On a robot's lift motor, this pulley drives the nut that raises the load.
- Belt: HTD 5M, 15 mm wide. The driven pulley has 42 teeth and must reach 3360 rpm with the motor at 5040.
- Shaft: Ø14, 18.5 mm from its shoulder to its end, with a 5 × 5 × 14 key that stands 2 mm proud.
- A 1.5 mm guide disc lies against the shoulder. An end plate, held by an M5 screw in the shaft, must clamp the pulley firmly against it.
- Peak torque is 5.3 N m, in both directions, with frequent reversals.
- Little inertia is wanted.
- 800 a year, in a closed, dry housing.

The speeds set the ratio at 1.5, so the pulley has 28 teeth: a pitch radius of 22.3 mm and a belt force of 5.3 / 0.0223 = 238 N at peak.

Aluminium keeps the inertia low. The teeth come ready-made on 6061-T6 bar, which is sawn, turned to length and bored to 14 mm; then the keyway is broached.

It is 18 mm wide, giving the 15 mm belt 1.5 mm on each side. Guide disc and pulley together are 19.5 mm long, 1 mm more than the shaft's seat. The end plate therefore presses on the pulley and not on the shaft.

On the key, 5.3 N m at 7 mm radius is 757 N. Over the 9 mm straight part and 2 mm of height that makes 42 MPa, which the aluminium bears easily.

The model, in build123d:

```python
"""Lift drive pulley."""

import math
from collections import namedtuple
from functools import cache
from build123d import *

Holes = namedtuple("Holes", "at way d depth kind seat pitch", defaults=("plain", None, None))
DOWN = (0, 0, -1)
PITCH = {3: 0.5, 4: 0.7, 5: 0.8, 6: 1.0, 8: 1.25, 10: 1.5}
CLEAR = {3: 3.4, 4: 4.5, 5: 5.5, 6: 6.6, 8: 9.0, 10: 11.0}
RUN_OUT = 4  # pitches drilled below a blind thread
LEAD_IN = 0.5
PILOT_PLAY = 0.03
DRAFT = 1.2


def polar(r, angle, x=0, y=0):
    return x + r * math.cos(math.radians(angle)), y + r * math.sin(math.radians(angle))


def circle_of(count, pcd, z, first=0, x=0):
    return [(*polar(pcd / 2, first + 360 * k / count, x), z) for k in range(count)]


def level(points, z):
    return [(p[0], p[1], z) for p in points]


def drawn_in(height, angle=DRAFT):
    return height * math.tan(math.radians(angle))


TIP_D = 14
SPIGOT = 3
KEY = 5
KEYWAY_OVER = 2.3
BELT_PITCH = 5
PITCH_LINE = 0.57
GAP_DEPTH, GAP_ROOT_R, GAP_FLANK, GAP_TIP_R = 2.2, 1.6, 6, 0.5  # the HTD 5M groove, ISO 13050
Belt = namedtuple("Belt", "length width margin low small large")
LIFT_BELT, ROLL_BELT = Belt(390, 15, 1.5, 561.5, 28, 42), Belt(825, 25, 1, 424, 34, 60)
GUIDE_T = 1.5


def pitch_radius(teeth):
    return teeth * BELT_PITCH / math.tau


GEARHEAD_NOSE = 19.5
OUTPUT_CENTRE_D = 20
ROLL_PULLEY_BORE = 12
GEARHEAD_OUTPUT_TAPS = Holes(circle_of(8, 31.5, GEARHEAD_NOSE), DOWN, 5, 7, "thread")


def rounded(points):
    """A face on XY through corners (x, y) or (x, y, radius)."""
    runs = []
    for before, here, after in zip(points[-1:] + points[:-1], points, points[1:] + points[:1]):
        p = Vector(*here[:2])
        if len(here) < 3:
            runs.append([p])
            continue
        a, b = (Vector(*before[:2]) - p).normalized(), (Vector(*after[:2]) - p).normalized()
        half = math.acos(a.dot(b)) / 2
        leg = here[2] / math.tan(half)
        runs.append([p + a * leg, p + (a + b).normalized() * (here[2] / math.sin(half) - here[2]), p + b * leg])
    edges = []
    for run, following in zip(runs, runs[1:] + runs[:1]):
        if len(run) == 3:
            edges.append(Edge.make_three_point_arc(*run))
        edges.append(Edge.make_line(run[-1], following[0]))
    return Face(Wire(edges))


def prism(face, z0, z1, draft=0):
    """The face raised from z0 to z1; with draft it narrows toward z1."""
    solid = Solid.extrude(Pos(0, 0, z0) * face, (0, 0, z1 - z0))
    if not draft:
        return solid
    sides = [side for side in solid.faces() if abs(side.normal_at().Z) < 0.5]
    return solid.draft(sides, Plane((0, 0, z0), z_dir=(0, 0, z1 - z0)), draft)


def turned(profile):
    """A body of revolution about Z through corners (r, z) or (r, z, radius)."""
    return Solid.revolve(Plane.XZ * rounded(profile), 360, Axis.Z)


def chamfered(profile):
    """The corners of a lathe profile, with each (r, z, c) broken by a chamfer of c."""
    corners = []
    for before, here, after in zip(profile[-1:] + profile[:-1], profile, profile[1:] + profile[:1]):
        if len(here) < 3:
            corners.append(here)
            continue
        for other in (before, after):
            share = here[2] / math.dist(here[:2], other[:2])
            corners.append((here[0] + (other[0] - here[0]) * share, here[1] + (other[1] - here[1]) * share))
    return corners


def drill(*patterns):
    """Cuts patterns of Holes from the part being built."""
    for holes in patterns:
        r, profile = holes.d / 2, [(0, 0)]
        if holes.seat:
            profile += [(holes.seat[0] / 2, 0), (holes.seat[0] / 2, holes.seat[1]), (r, holes.seat[1])]
        else:
            profile += [(r, 0)]
        if holes.kind == "tap":
            core, floor = r - PITCH[holes.d] / 2, holes.depth + RUN_OUT * PITCH[holes.d]
            profile += [(r, holes.depth), (core, holes.depth), (core, floor), (0, floor + drawn_in(core, 20))]
        else:
            profile += [(r, holes.depth), (0, holes.depth)]
        with Locations(*(Plane(mouth, z_dir=holes.way) for mouth in holes.at)):
            add(turned(profile), mode=Mode.SUBTRACT)


def cut(*solids):
    add(list(solids), mode=Mode.SUBTRACT)


def keyed_bore(d, z0, z1):
    return prism(rounded([(0, -KEY / 2), (d / 2 + KEYWAY_OVER, -KEY / 2), (d / 2 + KEYWAY_OVER, KEY / 2), (0, KEY / 2)]), z0, z1)


def tip_radius(teeth):
    return pitch_radius(teeth) - PITCH_LINE


def toothed_outline(teeth):
    """The section of a pulley bar: round-bottomed grooves whose flanks flare out into the tip radii."""
    r, flank = tip_radius(teeth), math.radians(GAP_FLANK)
    apex = r - GAP_DEPTH + GAP_ROOT_R - GAP_ROOT_R / math.sin(flank)
    mouth = math.degrees(flank - math.asin(apex / r * math.sin(flank)))
    return rounded([(*polar(reach, 360 * k / teeth + turn), radius) for k in range(teeth)
                    for reach, turn, radius in ((r, -mouth, GAP_TIP_R), (apex, 0, GAP_ROOT_R), (r, mouth, GAP_TIP_R))])


def pulley_width(belt):
    return belt.width + 2 * belt.margin


def drive_pulley_profile(belt):
    """The lift's is bored for the motor's shaft; the roll's has a spigot for the gearhead's output flange."""
    r, width, neck, tip = pitch_radius(belt.small), pulley_width(belt), (OUTPUT_CENTRE_D - PILOT_PLAY) / 2, -GUIDE_T - SPIGOT
    if belt == LIFT_BELT:
        return chamfered([(TIP_D / 2, width, 0.3), (r, width), (r, 0), (TIP_D / 2, 0, 0.3)])
    return chamfered([(ROLL_PULLEY_BORE / 2, width, 0.3), (r, width), (r, 0), (neck, 0), (neck, tip, LEAD_IN), (ROLL_PULLEY_BORE / 2, tip, 0.3)])


ROLL_PULLEY_HOLES = Holes(level(GEARHEAD_OUTPUT_TAPS.at, pulley_width(ROLL_BELT)), DOWN, CLEAR[5], pulley_width(ROLL_BELT))


@cache
def make_drive_pulley(belt):
    with BuildPart() as pulley:
        extrude(toothed_outline(belt.small), pulley_width(belt), both=True)
        add(turned(drive_pulley_profile(belt)), mode=Mode.INTERSECT)
        if belt == LIFT_BELT:
            cut(keyed_bore(TIP_D, 0, pulley_width(belt)))
        else:
            drill(ROLL_PULLEY_HOLES)
    return pulley.part


result = make_drive_pulley(LIFT_BELT)
```
